On the back of an outdoor robot, a flat 184 × 100 mm plate with switches and sockets has to sit in a recess, so that nothing on it sticks out and gets knocked off; 200 recesses a year are needed. The recess is welded into a 192.2 × 108.2 mm window in a 1.5 mm steel panel and must keep rain out. Measured from its centre, the plate is held by six M4 screws at x 0 and ±83, y ±41, on a 3 mm foam gasket squeezed to 2 mm; the plate is 2 mm thick, its fittings stand up to 20.8 mm in front of it, and their backs and cables need a free area of ±69 by ±27 mm behind it.

The depth is a sum: 2 mm of squeezed gasket, 2 mm of plate and 20.8 mm of fittings make 24.8 mm, so the pan is 25 mm deep and its rim finishes flush with the panel.

I bend it from 1.5 mm S235, which welds to a panel of the same thickness without burning through either. Outside it is 192 × 108 mm, 0.1 mm clear all round in the window. The short sides are bent first and stand between the long ones with 0.2 mm of gap, which the corner weld closes. At each corner of the floor the two bends stop short and leave a hole, 3 mm square seen from behind; the weld must fill that as well, or rain gets in.

The floor has a 146 × 62 mm window for the backs of the fittings. That leaves a band 19 mm wide around it for the gasket. Six 5.4 mm holes take the pilots of closed-end M4 weld nuts, so the screws open no path for water. The piece is small enough to be tumbled, which takes the burrs off every edge before welding.

The model, in build123d:

```python
"""Tail well. A pan for the connector plate; its rim stands flush in the tail's window."""

from build123d import *

SKIN = 1.5
TAB_PLAY = 0.2
PLATE_L = 184
PLATE_H = 100
WINDOW_L = 146
WINDOW_H = 62
WELL_L, WELL_H, WELL_DEPTH = PLATE_L + 8, PLATE_H + 8, 25  # 4 mm more than the plate on every side; the fittings stay behind the panel's face
PLATE_SCREWS = [(x, j * 41) for x in (-83, 0, 83) for j in (-1, 1)]
NUT_HOLE = {3: 4.2, 4: 5.4, 5: 6.4}


def drilled(d, places, depth=None):
    with Locations(*places):
        Hole(d / 2, depth)


def folded(t, hollow, web, *flanges, edge=0):
    """Sheet metal of thickness t behind the given outer faces, each flange joined to the web by a bend of inside radius t. hollow is a point inside the folds; edge breaks the cut edges."""
    def face_of(corners):
        face = Face(Wire.make_polygon(corners))
        normal = face.normal_at()
        return face, normal if normal.dot(Vector(hollow) - face.center()) > 0 else -normal

    def trimmed(face, normal, centre, axis):
        along = normal.cross(axis)
        return face.split(Plane(centre, z_dir=along if along.dot(face.center() - centre) > 0 else -along), Keep.TOP)

    def span(face, normal, centre, axis):
        ends = [(Vector(v) - centre).dot(axis) for v in face.vertices() if abs((Vector(v) - centre).dot(normal.cross(axis))) < 1e-5]
        return min(ends), max(ends)

    def panel(face, normal, folds):
        sheet = extrude(face, t, dir=normal, mode=Mode.PRIVATE).solid()
        cut = [e for e in sheet.edges() if abs((e % 0.5).dot(normal)) < 0.5 and all(abs((e @ 0.5 - centre).dot(normal.cross(axis))) > 1e-5 for *_, centre, axis in folds)]
        add(sheet.chamfer(edge, None, cut) if edge and cut else sheet)

    base, up = face_of(web)
    bends = []
    for leaf, inward in map(face_of, flanges):
        axis = up.cross(inward).normalized()
        centre = (inward.cross(axis) * (up.dot(base.center()) + 2 * t) + axis.cross(up) * (inward.dot(leaf.center()) + 2 * t)) / up.dot(inward.cross(axis))
        base = trimmed(base, up, centre, axis)
        bends.append((trimmed(leaf, inward, centre, axis), inward, centre, axis))
    panel(base, up, bends)
    for leaf, inward, centre, axis in bends:
        starts, ends = zip(span(base, up, centre, axis), span(leaf, inward, centre, axis))
        a, b = centre + axis * max(starts), centre + axis * min(ends)
        revolve(Face(Wire.make_polygon([a - up * t, b - up * t, b - up * 2 * t, a - up * 2 * t])), Axis(centre, axis), up.get_angle(inward))
        panel(leaf, inward, [(centre, axis)])


x, y, inside = WELL_L / 2, WELL_H / 2, WELL_H / 2 - SKIN - TAB_PLAY
with BuildPart() as well:
    folded(SKIN, (0, 0, WELL_DEPTH), [(-x, -y, -SKIN), (x, -y, -SKIN), (x, y, -SKIN), (-x, y, -SKIN)],
           *[[(-x, j * y, -SKIN), (x, j * y, -SKIN), (x, j * y, WELL_DEPTH), (-x, j * y, WELL_DEPTH)] for j in (-1, 1)],
           *[[(i * x, -inside, -SKIN), (i * x, inside, -SKIN), (i * x, inside, WELL_DEPTH), (i * x, -inside, WELL_DEPTH)] for i in (-1, 1)])
    with BuildSketch():
        RectangleRounded(WINDOW_L, WINDOW_H, 5)
    extrude(amount=-SKIN, mode=Mode.SUBTRACT)
    drilled(NUT_HOLE[4], PLATE_SCREWS, 2 * SKIN)

result = well.part
```
